The outer side of every track unit is a bare plate with screw heads, and it will rub along walls. Design a cover for it. Twenty a year.

Take x along the unit from its pivot, and heights from the plate's outer face. The plate runs from x = −170 to 338 and is 110 mm high. The pulley axles are at x = −210 and 426; the idler's can shift from −220 to −190. Screw heads stand up to 3.5 mm off the plate and off the idler's axle end.

The pulleys have 152 mm flanges that turn 6 mm behind the plate's face, and the belt runs round outside them. The cover mustn't touch either. It is held from behind through the plate at x = −115 and 290, 32 mm above and below the centre line. Robot width allows 30 mm outward from the plate. Damp floors, dust, scrapes.

A long shallow tray with no undercuts can be vacuum formed, and ABS forms well and stands scrapes. The tool is a simple raised block, which is reasonable even for twenty a year.

The outline is a slot 756 × 120 mm whose round ends are centred on the two pulley axles, so plate, screw heads and axle ends all lie under it. The tray is 21 mm deep. Its rim stands 1 mm off the plate, which puts it 7 mm outside the turning flanges, and its face reaches 22 mm out.

The wall is 2.4 mm. The sides have 3° of draft so that the part leaves the tool, and the outer edge is rounded to 11 mm, which keeps the sheet from thinning at a sharp corner and lets the unit slide along a wall. The inside has no bosses, as forming cannot make them; a flat floor is left where fixing blocks can be bonded at the two screw places.

The model, in build123d:

```python
"""Crawler cover."""

import math
from build123d import *

DRIVE_X = 426
IDLER_X = -210
COVER_H = 120
COVER_DEPTH = 21
COVER_R = 11
COVER_WALL = 2.4
COVER_DRAFT = 3


def sind(a):
    return math.sin(math.radians(a))


CUT = Mode.SUBTRACT


def cover_body(inset, below=0):
    """The cover's outside, or with inset the room in it. Its rim lies on z = 0, 1 mm off the plate; x = 0 is midway between the pulley axles, 108 mm from the pivot."""
    with BuildPart() as body:
        with BuildSketch(Plane.XY.offset(-below)):
            SlotCenterToCenter(DRIVE_X - IDLER_X, COVER_H - 2 * inset + 2 * below * sind(COVER_DRAFT))
        extrude(amount=COVER_DEPTH - inset + below, taper=COVER_DRAFT)
        fillet(body.faces().sort_by(Axis.Z)[-1].edges(), COVER_R - inset)
    return body.part


with BuildPart() as cover:
    add(cover_body(0))
    add(cover_body(COVER_WALL, 1), mode=CUT)

result = cover.part
```
